Five motor leads come up through a 24 mm hole in the top of an aluminium frame. An earth lead joins them there, and all six need a sealed cover with one exit. Zero is that hole's centre, with x toward the motor's front.

Four M3 threads lie on a 35 mm square round zero, and go right through the frame's wall. An M4 earth screw at x = 20, y = 8 mm carries a lug, 5.1 mm high in all, and must be covered too. The frame's top ends at x = -25 mm and has grooves 31 mm to each side. A rubber gasket, 1 mm thick, lies underneath and should be squeezed to 0.8 mm. The leads leave straight up at zero through a rubber grommet, whose groove takes a 2.5 mm wall and is 16.9 mm across at its root. IP65, with some pull on the leads. 5,000 a year.

The earth screw lies off to one side, so the box does too: it is 55.5 x 45 mm, with its middle 4.2 mm forward of the lead hole. That covers the lug, yet stays on the flat between the grooves and 1.4 mm short of the frame's end.

It is die cast in A380 with 2.5 mm walls, parts at its rim and is painted. At 12.2 mm high it leaves 9.7 mm inside, room for the lug and for the leads to turn. The roof's hole is 16 mm, so it squeezes the grommet's 16.9 mm groove.

Solid 10 mm bosses take the screws, and each ends in a collar 0.8 mm high below the rim. The collars stand on the frame and stop the gasket's squeeze at 0.8 mm, however hard the screws are turned. The screw heads sit 1.5 mm deep in 6.2 mm seats. Water can creep under them and down the threads toward the motor, so the screws go in with liquid thread lock, which seals the threads. The walls have 2 degrees of draft outside; the screw holes are drilled in a jig.

The box is metal round 200 V leads, and with paint all over it nothing would surely earth it. So silicone plugs in the drilled holes keep the four screw seats free of paint, and the screws join the box to the frame. The frame's designer is asked to keep its four M3 threads free of paint too. Thread lock could still hold the metal apart, so the path is measured on every motor once it has set: 0.1 ohm at most from the box, with a needle through its paint, to the far end of the earth lead. The earth screw itself is out of reach by then, under the box.

The model, in build123d:

```python
"""Outlet box."""

import functools
import math
from build123d import *

DRAFT = 1.5  # degrees, on die castings
CAST_R = 1
CLEAR_DRILL = {2.5: 2.9, 3: 3.4, 4: 4.5, 5: 5.5, 6: 6.6, 10: 11}
BOX_L = 55.5
BOX_W = 45
BOX_H = 12.2
BOX_OFFSET = 4.2
BOX_R = 2.5
BOX_DRAFT = 2
BOX_SCREWS, BOX_SEAT_D, BOX_SEAT_H = 35, 6.2, 1.5  # the seats are masked from paint: the screws earth the box
BOX_WALL = 2.5
BOX_BOSS_D = 10
BOX_HOLE_D = 16
GASKET_SET = 0.8
BOX_COLLAR_D = 5.4


def lean(length, degrees=DRAFT):
    """How far a drafted wall leans over a length."""
    return length * math.tan(math.radians(degrees))


UP = (Align.CENTER, Align.CENTER, Align.MIN)
DOWN = (Align.CENTER, Align.CENTER, Align.MAX)
BOX_PLACES = [(i * BOX_SCREWS / 2, j * BOX_SCREWS / 2) for i in (-1, 1) for j in (-1, 1)]


def box_outline(inset=0.0):
    with BuildSketch() as outline:
        with Locations((BOX_OFFSET, 0)):
            RectangleRounded(BOX_L - 2 * inset, BOX_W - 2 * inset, BOX_R)
    return outline.sketch


@functools.cache
def box_casting():
    """The power outlet box as it leaves the die; its origin lies under the grommet, level with the rim, 0.8 above the frame's top."""
    room = BOX_H - BOX_WALL
    with BuildPart() as casting:
        extrude(box_outline(), BOX_H, taper=BOX_DRAFT)
        chamfer(casting.edges().group_by(Axis.Z)[-1], 0.4)
        with BuildPart(mode=Mode.SUBTRACT) as inside:
            extrude(box_outline(BOX_WALL), room, taper=2 * DRAFT)
            fillet(inside.edges().group_by(Axis.Z)[-1], CAST_R)
            with Locations(*BOX_PLACES):
                Cone(BOX_BOSS_D / 2 - lean(room, DRAFT), BOX_BOSS_D / 2, room, align=UP, mode=Mode.SUBTRACT)
        with Locations(*BOX_PLACES):
            Cone(BOX_COLLAR_D / 2 - lean(GASKET_SET, 5), BOX_COLLAR_D / 2, GASKET_SET, align=DOWN)
            with Locations((0, 0, BOX_H)):
                Cone(BOX_SEAT_D / 2, BOX_SEAT_D / 2 + lean(BOX_SEAT_H, 8), BOX_SEAT_H, align=DOWN, mode=Mode.SUBTRACT)
        with Locations((0, 0, room)):
            Cone(BOX_HOLE_D / 2, BOX_HOLE_D / 2 + lean(BOX_WALL, 5), BOX_WALL, align=UP, mode=Mode.SUBTRACT)
    return casting.part


with BuildPart() as box:
    add(box_casting())
    with Locations(*BOX_PLACES):
        Hole(CLEAR_DRILL[3] / 2)

result = box.part
```
